Both cutting motors of a robotic mower ride on this part, which moves 10 mm up and down from mid-height to set the cut. At mid-height, in mm from the ground under the drive axle, the motors (42 across, 55 long, with a 14 pilot 3 deep and three M4 holes on a 25 circle) stand at x 135 and 330 with their faces at z 63. Fixed 8 mm pillars stand at (250, ±42), with stops at z 100 and 160. A flanged nut for a 12 mm screw sits at x 290, z 140, with screws 14 to each side. Rubber bellows of 48.8 bore grip round each motor from z 71 up and keep the chassis dry. A blade guard bolts on at z 60. Nothing may stand above z 159. Peak motor torque is 0.17 Nm; 40,000 a year.

Two motors 195 mm apart must stay parallel while they rise and fall, so one stiff moulding in glass-filled PP holds both.

A ribbed tray with a 3 mm floor at z 137 joins two deep cups. Each cup is smooth and round outside, for the bellows to grip. Its 3 mm floor has a 14.1 mm hole for the motor's pilot and a groove for an O-ring, so the cup is closed below.

Two sleeves slide on the pillars. They are 40 mm long, from z 110 to 150, and their ends meet the stops after 10 mm either way. Moulding alone would leave them tapered, so they are cored small and drilled to 8.2 mm in a jig. The 0.2 mm of play over 40 mm lets the carrier tip by 0.3°, or about 1 mm at the main disc's far edge.

Two slotted posts guide the rear motor's cable forward, up to z 157.

The part in CadQuery (millimetres):

```python
"""Carrier."""

import math
import cadquery as cq

WALL = 3
RIB = 2
DRAFT = 1.5
SMALL_PILOT = 2.3
SMALL_BOSS = 6
KNOB_X = 290
MAIN_X = 135
TRIM_X = 330
CUP_Z = 60
CUP_R = 24.5
CUTTER_D = 42
CUTTER_PCD = 25
CUTTER_PILOT = 14
BRIDGE_Z, SLEEVE = 140, (110, 150)
PILLAR = (250, 42)
GUIDE_D = 8.2
LEAD_D = 12
NUT_SCREW = 14
CUTTER_CABLE = 5
CARRIER_FORKS = [(275, 25, 153), (215, 25, 153)]


def both(points):
    """Each place, and its twin on the other side."""
    return [(p[0], side * p[1], *p[2:]) for p in points for side in (-1, 1)]


def lean(angle):
    return math.tan(math.radians(angle))


def polar(r, angle, x=0.0, y=0.0):
    return x + r * math.cos(math.radians(angle)), y + r * math.sin(math.radians(angle))


def outline(half, radius):
    """A symmetric plan with round corners, as a wire."""
    corners = [(x, -y, 0) for x, y in half[1:-1]] + [(x, y, 0) for x, y in half[-2:0:-1]]
    wire = cq.Wire.makePolygon(corners, close=True)
    return wire.fillet2D(radius, wire.Vertices())


def oblong(length, width, radius):
    """A rectangle with round corners."""
    return cq.Sketch().rect(length, width).vertices().fillet(radius)


def rib(x, y, z0, z1, thick=RIB):
    """A drafted rib across the part from -y to y, rooted at z0."""
    return cq.Workplane("XY", origin=(x, 0, z0)).rect(thick, 2 * y).extrude(z1 - z0, taper=0.6)


def fork(x, y, z, root):
    """A slotted post that holds a cutter's cable, which runs along x at z."""
    post = (
        cq.Workplane("XY")
        .placeSketch(oblong(3.2, CUTTER_CABLE + 5.4, 0.8))
        .extrude(z + 4 - root, taper=0.6)
        .translate((x, y, root))
    )
    depth = 4.1 + CUTTER_CABLE / 2
    grow = depth * lean(0.6)
    slot = (
        cq.Workplane("XY")
        .placeSketch(oblong(8 + 2 * grow, CUTTER_CABLE + 2 * grow, 0.5 + grow))
        .extrude(depth, taper=0.6)
        .mirror("XY")
        .translate((x, y, z + 4.1))
    )
    return post.cut(slot)


def holes(places, z0, z1, d):
    return cq.Workplane("XY", origin=(0, 0, z0)).pushPoints(places).circle(d / 2).extrude(z1 - z0)


def turned(profile, x=0.0, y=0.0):
    """An (r, z) profile turned about an upright axis."""
    return cq.Workplane("XZ", origin=(x, y, 0)).polyline(profile).close().revolve(360, (0, 0, 0), (0, 1, 0))


CUTTERS = (MAIN_X, TRIM_X)
CUTTER_HOLES = [polar(CUTTER_PCD / 2, 120 * k) for k in range(3)]
NUT_SCREWS = both([(KNOB_X, NUT_SCREW)])
CUTTER_RING_R = CUTTER_D / 2 - 2

tip = CUP_R + 7
plan = outline([(MAIN_X - tip, 0), (MAIN_X - tip, tip), (205, tip), (PILLAR[0] - 16, PILLAR[1] + 13), (PILLAR[0] + 16, PILLAR[1] + 13), (300, tip), (TRIM_X + tip, tip), (TRIM_X + tip, 0)], 21)
under = BRIDGE_Z - WALL

# tray
carrier = (
    cq.Workplane("XY")
    .newObject([plan])
    .toPending()
    .extrude(SLEEVE[1] - 1 - under, taper=DRAFT)
    .translate((0, 0, under))
)
depth = SLEEVE[1] - BRIDGE_Z
pocket = (
    cq.Workplane("XY")
    .newObject([plan])
    .toPending()
    .offset2D(depth * lean(DRAFT) - WALL)
    .extrude(depth, taper=DRAFT)
    .mirror("XY")
    .translate((0, 0, SLEEVE[1]))
)
carrier = carrier.cut(pocket)

# cups, sleeves, screw bosses, ribs and forks
for x in CUTTERS:
    carrier = carrier.union(turned([(0, CUP_Z), (CUP_R - 1, CUP_Z), (CUP_R, CUP_Z + 1), (CUP_R + 1.35, under + 1), (0, under + 1)], x))
for x, y in both([PILLAR]):
    carrier = carrier.union(turned([(0, SLEEVE[0]), (6.6, SLEEVE[0]), (7, under + 1.5), (6.8, SLEEVE[1]), (0, SLEEVE[1])], x, y))
boss_z = BRIDGE_Z - 9
for x, y in NUT_SCREWS:
    carrier = carrier.union(turned([(0, boss_z), (SMALL_BOSS / 2, boss_z), (SMALL_BOSS / 2 + (under + 1 - boss_z) * lean(1), under + 1), (0, under + 1)], x, y))
for x, y in ((172, tip - 2), (202, tip - 1.5), (PILLAR[0], PILLAR[1] - 5)):
    carrier = carrier.union(rib(x, y, BRIDGE_Z - 1, SLEEVE[1] - 2))
for place in CARRIER_FORKS:
    carrier = carrier.union(fork(*place, BRIDGE_Z - 1))

# bores and screw holes
for x in CUTTERS:
    carrier = carrier.cut(turned([(0, CUP_Z), (CUTTER_PILOT / 2 + 0.05, CUP_Z), (CUTTER_PILOT / 2 + 0.05, CUP_Z + WALL), (CUP_R - 2.9, CUP_Z + WALL), (CUP_R - 1.5, BRIDGE_Z), (0, BRIDGE_Z)], x))
carrier = (
    carrier
    .cut(holes([(x + u, v) for x in CUTTERS for u, v in CUTTER_HOLES], CUP_Z, CUP_Z + WALL, 4.3))
    .cut(holes(NUT_SCREWS, boss_z, BRIDGE_Z, SMALL_PILOT))
    .cut(holes([(KNOB_X, 0)], under, BRIDGE_Z, LEAD_D + 2))
)
for x, y in both([PILLAR]):
    carrier = carrier.cut(turned([(0, SLEEVE[0]), (GUIDE_D / 2 + 0.5, SLEEVE[0]), (GUIDE_D / 2, SLEEVE[0] + 0.6), (GUIDE_D / 2, SLEEVE[1]), (0, SLEEVE[1])], x, y))

# grooves for O-rings 36 x 2
floor = CUP_Z + WALL
slope = 1.5 * lean(2)
for x in CUTTERS:
    carrier = carrier.cut(turned([(CUTTER_RING_R - 1.4, floor), (CUTTER_RING_R + 1.4, floor), (CUTTER_RING_R + 1.4 - slope, floor - 1.5), (CUTTER_RING_R - 1.4 + slope, floor - 1.5)], x))

result = carrier
```
